In each digit of a robotic hand a 0.8 mm fibre rope bends the knuckle over a pulley. Design the pulley; we need 1,500 a year.

Take x along the joint pin from the digit's middle. The rope runs in the plane x 0.8 at 7 mm from the axis and arrives up to 9 degrees askew. The pin is 3 mm and takes a plain bush 4.5 mm outside and 3 mm long, good for 150 MPa. On one side, from x −1.05, turns an idler whose rim is 4.7 mm in radius; its own rope may fall slack and stray. On the other, from x 2.35, stands a fixed magnet holder. A return spring lies round that holder from x 1.9 on, and closes to 12.5 mm inside. A 1.5 mm guard pin stands parallel to the axis, 8.7 mm from it.

The rope pulls 258 N in use and 435 N at overload, and wraps up to 153 degrees. Joints are open to room air.

Bearing pressure governs. At 153 degrees of wrap the pulley is pressed with 1.94 times the rope's pull: 500 N in use, 845 N at overload. On 3 × 3 mm of bush that makes 56 and 94 MPa, inside the 150. The bush lies from x −0.7 to 2.3, so its middle is right under the rope and the load doesn't tilt the pulley.

The groove has a round bottom of 0.5 mm radius for the 0.8 mm rope. Its flanks flare by 25 degrees each, for a rope that arrives 9 askew. At the rim, 7.7 mm from the axis, the rope climbs out at arccos(7 / 7.7) = 24.6 degrees, so a flank of 15 degrees would lead it off smoothly only up to arctan(tan 15° × sin 24.6°) = 6.4 degrees. Beyond that it would bend over the rim's sharp edge and chafe. Flanks of 25 degrees take 11 degrees of skew and leave 0.17 mm of rim on either side. The rim stands 0.7 mm over the rope's centre, which leaves 0.25 mm to the guard pin, too little for the rope to slip through.

Toward the idler the side starts at the idler's own rim radius and widens as a cone, so a straying rope slides back to its groove. Toward the magnet holder a low hub, 11.6 mm across, stays inside the spring.

All of it is round: turned from 7075 bar, reamed for the bush and hard anodised against the rope's wear.

The part in OpenSCAD (millimetres):

```openscad
// Knuckle pulley.

$fn = 96;

PIN_D = 3;
PIN_SINK = 0.2;
PULLEY_BUSH = [PIN_D, 4.5, 3];
ROPE_D = 0.8;
KNUCKLE_R = 7;
IDLER_R = 4;
SHEAVE = 2;
GROOVE_R = 0.5;
LIP = 0.7;
FLANKS = [25, 25];  // degrees; at the rim they lead off a rope up to 11 degrees askew
KNUCKLE_LANE = 0.8;
PULLEY_END = KNUCKLE_LANE + PULLEY_BUSH[2] / 2;
KNUCKLE_ARBOR = 12;
eps = 0.01;

// A hole up from z 0, its mouth countersunk by sink.
module hole(d, depth, sink = 0) {
    rotate_extrude()
        polygon([
            [0, -eps],
            [d / 2 + sink + eps, -eps],
            [d / 2, sink],
            [d / 2, depth + eps],
            [0, depth + eps]
        ]);
}

// Points of a round-bottomed groove in a rim, its two flanks flared by these angles.
function rope_groove(radius, z, flanks = FLANKS, steps = 24) =
    let (
        rim = radius + LIP,
        centre = radius - ROPE_D / 2 + GROOVE_R,
        a = GROOVE_R / cos(flanks[0]),
        b = GROOVE_R / cos(flanks[1]),
        p = tan(flanks[0]),
        q = tan(flanks[1]),
        from = 270 - flanks[0],
        to = 90 + flanks[1]
    )
    concat(
        [[rim, z - a - p * (rim - centre)]],
        [for (i = [0 : steps])
            let (t = from + (to - from) * i / steps)
            [centre + GROOVE_R * cos(t), z + GROOVE_R * sin(t)]],
        [[rim, z + b + q * (rim - centre)]]
    );

// It turns on a pressed bush. Z runs along the brief's x, and z 0 is x -1.
// Its cone leads the idler's rope, when slack, back to the idler.
module knuckle_pulley() {
    rim = KNUCKLE_R + LIP;
    hub = KNUCKLE_ARBOR / 2 - 0.2;
    seat = PULLEY_BUSH[1];
    lane = KNUCKLE_LANE + SHEAVE / 2;
    length = PULLEY_END + SHEAVE / 2;

    difference() {
        rotate_extrude()
            polygon(concat(
                [
                    [0, 0],
                    [IDLER_R + LIP, 0],
                    [IDLER_R + LIP + KNUCKLE_LANE, KNUCKLE_LANE],
                    [rim, KNUCKLE_LANE]
                ],
                rope_groove(KNUCKLE_R, lane),
                [
                    [rim, KNUCKLE_LANE + SHEAVE],
                    [hub, KNUCKLE_LANE + SHEAVE],
                    [hub, length],
                    [0, length]
                ]
            ));
        hole(seat, length, PIN_SINK);
    }
}

knuckle_pulley();
```
